The turning front end of a flooded thruster motor carries the propeller and passes on 3.4 N m and 195 N of thrust either way, in salt water at up to 6,720 rpm. Forward from the end face of a rotor tube (50 mm outside, 46 mm bore), it seats a 24 × 5 mm bearing at 1 to 6 mm and an 8 mm shaft whose 10 mm shoulder stops at 7 mm, and offers the propeller a face at 12 mm with two M3 screws on a 35.5 mm circle and an 18 mm register to 19 mm. Inside the tube, 14 magnets of 21° start 4 mm behind that face, at radii from 21.2 to 22.95 mm; a fixed 40.8 mm resin body and a 15 mm post end at 0 and 6 mm. The maker needs 3,000 a year.

One piece of 6061-T6 keeps bearing seat, shaft bore and propeller register on one axis. It is turned from both ends, milled, tapped and anodised.

A 46.05 mm spigot, 4 mm long, presses into the tube. Torque does not depend on that fit: 14 dogs, 1.5 mm wide and 3 mm long, reach between the magnets, where at least 1.74 mm is free. At peak each takes 3.4/(14 × 0.022) = 11 N.

The recess is 42.6 mm wide and reaches 1 mm forward of the tube's end, so the cap turns clear of the fixed resin body. A well beyond the bearing clears the post by 1 mm, and its floor is the stop for the shaft's shoulder. The shaft bore is 7.97 mm, a press fit, and an M4 set screw through the hub backs it against forward pull.

The M3 threads are blind and 6 mm deep, with 2 mm of metal beyond the drill's point, so they give silt no way into the rotor.

The part in CadQuery (millimetres):

```python
"""Rotor cap."""

import math
import cadquery as cq

BODY_D = 50
BASE_L = 10.5
RUNNING_GAP = 0.5
TUBE_L = 62
CAP_L = 12
END_CHAMFER_L, END_FACE_D = 3, 44.5
HUB_D, HUB_L, HUB_EDGE = 18, 7, 0.5
SEAM_EDGE = 0.2
SHAFT_D = 8
PROP_CIRCLE, PROP_THREAD, PROP_PITCH, PROP_SINK_D = 35.5, 3, 0.5, 3.6
PROP_TURN = -72.5  # from the set screw to the first propeller hole
SET_THREAD = 4
SET_SINK_D = 4.5
SET_ABOVE_FACE = 3
TUBE_AT = BASE_L + RUNNING_GAP
CAP_AT = TUBE_AT + TUBE_L
LEAD_IN, SMALL_LEAD_IN, ROOT_R = 0.5, 0.3, 0.4
THREAD_DEPTH = 6
PILOT_DEPTH = 8.2
DRILL_POINT = 118
FRONT_BEARING_D = 24
FRONT_BEARING_L = 5
BEARING_PRESS = 0.01
FRONT_BEARING_AT = 74
FRONT_SEAT_D = FRONT_BEARING_D - BEARING_PRESS
FRONT_SHOULDER_AT = FRONT_BEARING_AT + FRONT_BEARING_L
TUBE_BORE, SPIGOT_L, SPIGOT_PRESS = 46, 4, 0.05
DOG_D, DOG_L, DOG_W = 45.6, 3, 1.5  # the cap's dogs reach between the magnets and take their torque
RECESS_D, WELL_D, WELL_L, SHAFT_PRESS = 42.6, 21, 1, 0.03
POLES = 14
RECESS_DEPTH, SEAT_DEPTH = FRONT_BEARING_AT - CAP_AT, FRONT_SHOULDER_AT - CAP_AT
WELL_DEPTH = SEAT_DEPTH + WELL_L
POLE_PITCH = 360 / POLES


def rim(part, d, z):
    """The round edges of that diameter about the axis at that height."""
    circles = part.edges("%CIRCLE").vals()
    return [e for e in circles if abs(2 * e.radius() - d) < 1e-4 and (e.Center() - cq.Vector(0, 0, z)).Length < 1e-4]


def point_length(d, angle=DRILL_POINT):
    return d / 2 / math.tan(math.radians(angle / 2))


def blind_thread(d, pitch, sink_d):
    """What a countersunk, blind tapped hole takes away below z = 0."""
    core = d - pitch
    return (
        cq.Workplane("XZ")
        .polyline([(0, 0), (0, -PILOT_DEPTH - point_length(core)), (core / 2, -PILOT_DEPTH), (core / 2, -THREAD_DEPTH),
                   (d / 2, -THREAD_DEPTH), (d / 2, (d - sink_d) / 2), (sink_d / 2, 0)])
        .close()
        .revolve(360, (0, 0), (0, 1))
    )


def make_rotor_cap():
    """z = 0 is the shoulder that the tube is pressed against; the well clears the post's end, and the shaft's shoulder stops on its floor."""
    spigot_d, bore, nose = TUBE_BORE + SPIGOT_PRESS, SHAFT_D - SHAFT_PRESS, CAP_L + HUB_L
    cap = (
        cq.Workplane("XZ")
        .polyline([(bore / 2, WELL_DEPTH), (WELL_D / 2, WELL_DEPTH), (WELL_D / 2, SEAT_DEPTH), (FRONT_SEAT_D / 2, SEAT_DEPTH), (FRONT_SEAT_D / 2, RECESS_DEPTH),
                   (RECESS_D / 2, RECESS_DEPTH), (RECESS_D / 2, -SPIGOT_L - DOG_L), (DOG_D / 2, -SPIGOT_L - DOG_L),
                   (DOG_D / 2, -SPIGOT_L), (spigot_d / 2, LEAD_IN - SPIGOT_L),
                   (spigot_d / 2, 0), (BODY_D / 2, 0), (BODY_D / 2, CAP_L - END_CHAMFER_L), (END_FACE_D / 2, CAP_L),
                   (HUB_D / 2, CAP_L), (HUB_D / 2, nose), (bore / 2, nose)])
        .close()
        .revolve(360, (0, 0), (0, 1))
    )
    cap = cap.newObject(rim(cap, HUB_D, nose)).chamfer(HUB_EDGE)
    cap = cap.newObject(rim(cap, bore, WELL_DEPTH)).chamfer(LEAD_IN)
    cap = cap.newObject(rim(cap, DOG_D, -SPIGOT_L - DOG_L)).chamfer(SMALL_LEAD_IN)
    cap = cap.newObject(rim(cap, bore, nose) + rim(cap, FRONT_SEAT_D, RECESS_DEPTH)).chamfer(SMALL_LEAD_IN)
    cap = cap.newObject(rim(cap, BODY_D, 0)).chamfer(SEAM_EDGE)
    cap = cap.newObject(
        rim(cap, HUB_D, CAP_L) + rim(cap, spigot_d, 0) + rim(cap, RECESS_D, RECESS_DEPTH) + rim(cap, WELL_D, WELL_DEPTH)
    ).fillet(ROOT_R)
    # A gap for each magnet's end leaves the dogs
    dog_plane = cq.Workplane("XY", origin=(0, 0, -SPIGOT_L))
    dogs = (
        dog_plane.polarArray(RECESS_D / 2, POLE_PITCH / 2, 360, POLES)
        .rect(BODY_D - RECESS_D, DOG_W)
        .extrude(-DOG_L)
    )
    gaps = cq.Workplane("XY", origin=(0, 0, -SPIGOT_L)).circle(BODY_D / 2).extrude(-DOG_L).cut(dogs)
    cap = cap.cut(gaps)
    # Threads for the propeller
    thread = blind_thread(PROP_THREAD, PROP_PITCH, PROP_SINK_D).translate((PROP_CIRCLE / 2, 0, CAP_L))
    for turn in (PROP_TURN, PROP_TURN + 180):
        cap = cap.cut(thread.rotate((0, 0, 0), (0, 0, 1), turn))
    # Thread for the set screw
    return (
        cap.copyWorkplane(cq.Workplane("YZ", origin=(HUB_D / 2, 0, CAP_L + SET_ABOVE_FACE)))
        .cskHole(SET_THREAD, SET_SINK_D, DRILL_POINT, HUB_D / 2)
    )


result = make_rotor_cap()
```
